This worm drives the shoulder of a robot arm. Its mate is a bought bronze wheel to DIN 3976: module 2.5, 35 teeth, right hand, for a worm of 26.5 mm pitch diameter at a centre distance of 57 mm.

From the wheel's centre line along the worm's axis: two 12 x 32 x 10 mm angular-contact bearings have their inner faces at 30 mm on each side. On the motor's side a coupling with a 9 mm bore and a 3 mm keyway begins at 81 mm and can take 17 mm of shaft. The worm goes in from the other side, through a 32 mm bearing bore.

The motor gives 10.3 Nm at 52 rpm and 14.3 Nm at peak, when thrust reaches 4.6 kN. With grease, friction is about 0.13, and the arm should stay up without power. We can grind cylinders but not helices. 120 a year.

To hold the arm, the lead angle must stay below the friction angle, about 7.9°. A single start gives atan(2.5 / 26.5) = 5.4°.

Sliding on bronze under this load needs a hard, smooth flank. I turn shaft and thread in one piece from 16MnCr5, case-harden it, grind the journals and polish the flanks, since we can't grind them. The thread is 38 mm long and 31.5 mm across, so it passes the 32 mm bore. Fillets of 1 mm beside it guard against cracks in the quench.

Shoulders of 15 mm diameter locate the bearings at 30 mm each way. The 12.01 mm journal runs on to 81 mm, where a 9 mm stub, 17 mm long, enters the coupling. It has a keyseat 14 mm long and 1.8 mm deep. Counting only the 7.2 mm that remain there, the peak of 14.3 Nm makes 195 MPa in torsion; the core yields at about 340 MPa in shear.

Sharp inner corners at the two bearing shoulders, at the foot of the stub and along the thread's root could crack in the quench or in service. Each has a radius of 0.4 mm; the chamfers of bearings and coupling clear it, and so do the wheel's teeth, which stay 0.5 mm off the root.

The model, in build123d:

```python
"""Shoulder worm."""

import math
from collections import namedtuple
from build123d import *

class Bearing(namedtuple("Bearing", "bore outside width ring")):  # ring: across the inner ring
    seat = property(lambda race: race.outside - 0.02)  # N7
    journal = property(lambda race: race.bore + 0.005)  # k5


BEARINGS = {
    "7001": Bearing(12, 28, 8, 17.1), "7201": Bearing(12, 32, 10, 18.5), "7805": Bearing(25, 37, 7, 28.8), "6901": Bearing(12, 24, 6, 15.8),
    "6902": Bearing(15, 28, 7, 19), "6804": Bearing(20, 32, 7, 23.8),
    "6805": Bearing(25, 37, 7, 28.8), "6806": Bearing(30, 42, 7, 33.8), "12008": Bearing(120, 136, 8, 127),
}
KEYS = {9: (3, 3, 1.8), 10: (3, 3, 1.8), 14: (5, 5, 3), 17: (5, 5, 3), 20: (6, 6, 3.5), 25: (8, 7, 4)}  # DIN 6885: width, height, depth in the shaft
LEAD_IN = 0.5
KEY_GRIP = 0.02
PRESSURE_ANGLE = 20
MOTOR_SHAFT = 9
MOTOR_KEY_L = 14
WORM_STUB = 17
SHIM_T = 1
CORNER_R = 0.4  # in the inner corners of shaft and thread


class Worm(namedtuple("Worm", "name module d half span end bearing plate holes screw")):  # span: from its middle to each bearing
    lead = property(lambda w: math.pi * w.module)
    tip = property(lambda w: w.d / 2 + w.module)
    root = property(lambda w: w.d / 2 - 1.2 * w.module)
    race = property(lambda w: BEARINGS[w.bearing])
    back = property(lambda w: -w.span - w.race.width - SHIM_T)  # the face of the thrust plate


SHOULDER_WORM = Worm("Shoulder worm", 2.5, 26.5, 19, 30, 98, "7201", (35, 45), (11, 16.5), 4)


def outline(*corners, mode=Mode.ADD):
    """A polygon in the open sketch; a third number rounds that corner."""
    face = Face(Wire.make_polygon([c[:2] for c in corners]))
    for corner in corners:
        if corner[2:]:
            face = face.fillet_2d(corner[2], [face.vertices().sort_by_distance((*corner[:2], 0))[0]])
    add(face if face.normal_at().Z > 0 else -face, mode=mode)


def half_section(*corners):
    """The face that revolves about Z, through (radius, z); a third number chamfers that corner."""
    points = []
    for k, corner in enumerate(corners):
        here = Vector(corner[0], 0, corner[1])
        beside = [Vector(c[0], 0, c[1]) for c in (corners[k - 1], corners[(k + 1) % len(corners)])]
        points += [here + (p - here).normalized() * corner[2] for p in beside] if corner[2:] else [here]
    return Face(Wire.make_polygon(points))


def keyseat(d, z, length, side=1):
    width, _, depth = KEYS[d]
    with BuildSketch(Plane.YZ.offset(side * (d / 2 - depth))) as slot:
        with Locations((0, z)):
            SlotOverall(length + 0.1, width - KEY_GRIP, rotation=90)
    extrude(slot.sketch, amount=side * d, mode=Mode.SUBTRACT)


w = SHOULDER_WORM

# case-hardened, with ground journals; the flanks are polished, as no grinder here follows a helix
slope, gap, start = math.tan(math.radians(PRESSURE_ANGLE)), w.lead / 4 + 0.05, -3 * w.lead
journal, stub, back, shoulder = (w.race.bore + 0.01) / 2, MOTOR_SHAFT / 2, 0.3 - w.span - w.race.width, w.end - WORM_STUB  # m5
half = [(w.tip, w.half), (7.5, w.half), (7.5, w.span), (journal, w.span)]
with BuildPart() as turn:
    with BuildLine():
        Helix(w.lead, w.lead, w.d / 2, center=(0, 0, start))
    with BuildSketch(Plane.XZ):
        outline(*((r, start + s * (gap + (r - w.d / 2) * slope), *c) for r, s, *c in ((w.root, -1, CORNER_R), (w.tip + 0.5, -1), (w.tip + 0.5, 1), (w.root, 1, CORNER_R))))
    sweep(is_frenet=True)
with BuildPart() as worm:
    revolve(half_section((0, back), (journal, back, LEAD_IN), *((r, -z) for r, z in reversed(half)), *half, (journal, shoulder, 0.3), (stub, shoulder), (stub, w.end, LEAD_IN), (0, w.end)))
    fillet([edge for edge in worm.edges().filter_by(GeomType.CIRCLE) if edge.radius < w.root and abs(edge.arc_center.Z) < w.half + 1], 1)  # against cracks in the quench
    corners = (journal, -w.span), (journal, w.span), (stub, shoulder)  # at the bearings and at the stub's foot
    fillet([edge for edge in worm.edges().filter_by(GeomType.CIRCLE) if any(math.dist((edge.radius, edge.arc_center.Z), c) < 0.01 for c in corners)], CORNER_R)
    for k in range(6):
        add(Pos(0, 0, k * w.lead) * turn.part, mode=Mode.SUBTRACT)
    keyseat(MOTOR_SHAFT, w.end - WORM_STUB / 2, MOTOR_KEY_L)

result = worm.part
```
